At the nose of a delivery robot a small roller meets door sills before the casters do. Two identical supports, one on each side, hang it under the base plate. Design one that serves on both sides.

- Roller: 50 mm across, 23.6 mm wide over its hubs, running on ball bearings.
- Its pin is a shoulder screw, 8 mm thick and 30 mm long in the shoulder, which spans both supports from outside to outside.
- The plate's underside lies 51 mm above the pin. It has M6 threads 29 mm to each side of the roller's middle, 12 mm ahead of and behind the pin.
- Load on the roller: about 450 N up and 300 N rearward, and double that when the robot takes a sill with a run-up.
- The support must never touch the sill before the roller does.
- Wet, dirty floors; 4,000 pieces a year.

One bent bracket does the job: a flange under the plate and a cheek down to the pin. It is symmetrical fore and aft, so the same piece turned round serves the other side.

I laser-cut it from 3 mm S355 and bend it once. The inner face then lies 12 mm from the middle, 0.2 mm clear of the roller's hub, and the outer face at 15 mm, where the shoulder ends. The flange lies flat against the plate only from the end of the bend, 18 mm from the middle, so upward load has to cross 4.5 mm from the cheek's mid-plane to reach it. At double load that is 450 N a cheek, which bends the 46 x 3 mm root to about 29 MPa, far below the steel's 355 MPa. Rearward load is held by a 46 mm long root and two M6 screws.

The cheek narrows to about 30 mm at the pin and ends 12 mm below it, well inside the roller's 25 mm radius. The pin hole is reamed to 8.05 mm. At double load, a cheek bears about 540 N on 8 x 3 mm, or 23 MPa. Zinc plating protects it from wet floors.

The part in CadQuery (millimetres):

```python
"""Roller cheek."""

import cadquery as cq

SIDES = (1, -1)  # one screw to each side of the pin, along y
CLEAR = {3: 3.4, 4: 4.5, 5: 5.5, 6: 6.6, 8: 9, 10: 11}  # clearance holes
FIT = 0.05
CASTER_H = 84
ROLLER_D = 50
ROLLER_LIFT = 8
ROLLER_Z = ROLLER_LIFT + ROLLER_D / 2
ARM_EYE_R = 12
PIN_D = 8
PIN_L = 30
FORK_L = 46
ROLLER_SCREWS = (29, 12)  # from the roller's middle, across and along
STEEL = 3
PLATE_Z = CASTER_H


def cheek_outline(length, rise):
    """A cheek that hangs from its flange and narrows round its pin."""
    points = [
        (-ARM_EYE_R, -ARM_EYE_R),
        (ARM_EYE_R, -ARM_EYE_R),
        (length / 2, rise - 16),
        (length / 2, rise),
        (-length / 2, rise),
        (-length / 2, rise - 16),
    ]
    return cq.Sketch().polygon(points + points[:1]).vertices("<Y").fillet(8).reset()


rise, x = PLATE_Z - ROLLER_Z, PIN_L / 2 - STEEL
flange_end = ROLLER_SCREWS[0] + 10

# Section of a bent sheet; the inside radius is one thickness
cheek = (
    cq.Workplane("XZ")
    .moveTo(x, -ARM_EYE_R)
    .lineTo(x, rise - 2 * STEEL)
    .tangentArcPoint((2 * STEEL, 2 * STEEL))
    .lineTo(flange_end, rise)
    .lineTo(flange_end, rise - STEEL)
    .lineTo(x + 2 * STEEL, rise - STEEL)
    .tangentArcPoint((-STEEL, -STEEL))
    .lineTo(x + STEEL, -ARM_EYE_R)
    .close()
    .extrude(FORK_L / 2, both=True)
)
cheek = cheek.intersect(cq.Workplane("YZ").placeSketch(cheek_outline(FORK_L, rise)).extrude(50))

pin_hole = cq.Workplane("YZ").circle((PIN_D + FIT) / 2).extrude(PIN_L / 2)
screw_holes = (
    cq.Workplane("XY", origin=(0, 0, rise))
    .pushPoints([(ROLLER_SCREWS[0], k * ROLLER_SCREWS[1]) for k in SIDES])
    .circle(CLEAR[6] / 2)
    .extrude(-STEEL)
)

result = cheek.cut(pin_hole).cut(screw_holes)
```
